We need 1,500 a year of the part that closes a servo motor's front bearing seat, holds the bearing against 490 N forward, and carries the shaft seal. It meets coolant, and a fitter must be able to change the seal from the front.

Distances run rearward from the mounting face. The bracket has a recess 109 across with its floor at 4.5, then a bore of 90.02 down to the bearing, whose front face is at 10. The bore's mouth is 90.82 across at the floor and tapers to size at 5.7, to lead in an O-ring. A 0.3 shim lies between, and only the outer ring, beyond 80 across, may be touched. The floor has four M4 threads on a 101 circle. Midway between them stand four other M4 heads, 7 across and 5 high with their washers. The lip seal is 62 outside and 8 wide, with its front at -1.5. A circlip turning just ahead of the bearing sweeps 51.4. A pulley hub 50 across turns from -3 forward.

All the fits are round, so I turn it from tube in free-cutting steel and zinc plate it against coolant. The spigot is 89.96 mm, 0.06 under the bore, and ends at 9.7, which leaves the shim to set the pinch on the bearing. Its end is relieved 1 mm deep out to 80, so it presses only on the outer ring, through the shim.

An O-ring of 1.5 cord sits in a groove 87.7 in diameter. The gap there is 1.16 mm, a squeeze of 23 %, and the seal lies inside the screw circle, so the part's own screw holes can't leak past it. Spigot and groove are cut in one chucking.

The seal's seat is open to the front and ends on a step with a 56 bore, which clears the circlip by 2.3 mm. The flange is 108 across. Notches 3 deep sink its own screw heads all but 1 mm, and four more go right through round the other heads.

The model, in CadQuery:

```python
"""Cup ring."""

import cadquery as cq

LEAD = 0.5  # lead-in chamfers
CLEAR = {2: 2.4, 2.5: 2.9, 3: 3.4, 4: 4.5, 5: 5.5, 8: 9, 12: 13.5}
FRONT_BEARING, FRONT_BEARING_AT = (40, 90, 23), 10
SEAL, SEAL_AT = (40, 62, 8), -1.5
CUP_D, CUP_AT, CUP_SEAT, CUP_BORE, CUP_RELIEF, CUP_PLAY = 108, -2, 4.5, 56, 80, 0.04
CUP_PCD = 101
CUP_NOTCH_W = 8.5
CUP_NOTCH_DEPTH = 3
CUP_GROOVE_D = 87.7
CUP_GROOVE_W = 2
CUP_GROOVE_AT = 6
SHIM_T = 0.3


def level(z):
    return cq.Workplane("XY", origin=(0, 0, z))


def turned(profile):
    """Revolves a profile of (diameter, z)."""
    return (
        cq.Workplane("XZ")
        .polyline([(d / 2, z) for d, z in profile])
        .close()
        .revolve(360, (0, 0), (0, 1))
    )


CUP_SPIGOT, CUP_END, SEAL_FLOOR = FRONT_BEARING[1] - CUP_PLAY, FRONT_BEARING_AT - SHIM_T, SEAL_AT + SEAL[2]
CUP_OUTSIDE = [(CUP_SPIGOT - 2 * LEAD, CUP_END), (CUP_SPIGOT, CUP_END - LEAD), (CUP_SPIGOT, CUP_SEAT), (CUP_D, CUP_SEAT), (CUP_D, CUP_AT + LEAD), (CUP_D - 2 * LEAD, CUP_AT)]
CUP_INSIDE = [(SEAL[1] + LEAD, CUP_AT), (SEAL[1], SEAL_AT), (SEAL[1], SEAL_FLOOR), (CUP_BORE, SEAL_FLOOR), (CUP_BORE, CUP_END - 1), (CUP_RELIEF, CUP_END - 1), (CUP_RELIEF, CUP_END)]

cup = turned(CUP_OUTSIDE + CUP_INSIDE)
cup = cup.cut(turned([(CUP_GROOVE_D, CUP_GROOVE_AT), (CUP_D, CUP_GROOVE_AT), (CUP_D, CUP_GROOVE_AT + CUP_GROOVE_W), (CUP_GROOVE_D, CUP_GROOVE_AT + CUP_GROOVE_W)]))
for start, depth in ((0, CUP_NOTCH_DEPTH), (45, CUP_SEAT - CUP_AT)):
    cup = cup.cut(
        level(CUP_AT)
        .polarArray(CUP_PCD / 2 + CUP_NOTCH_W / 2, start, 360, 4)
        .slot2D(2 * CUP_NOTCH_W, CUP_NOTCH_W)
        .extrude(depth)
    )
cup = cup.cut(
    level(CUP_AT)
    .polarArray(CUP_PCD / 2, 0, 360, 4)
    .circle(CLEAR[4] / 2)
    .extrude(CUP_SEAT - CUP_AT)
)

result = cup
```
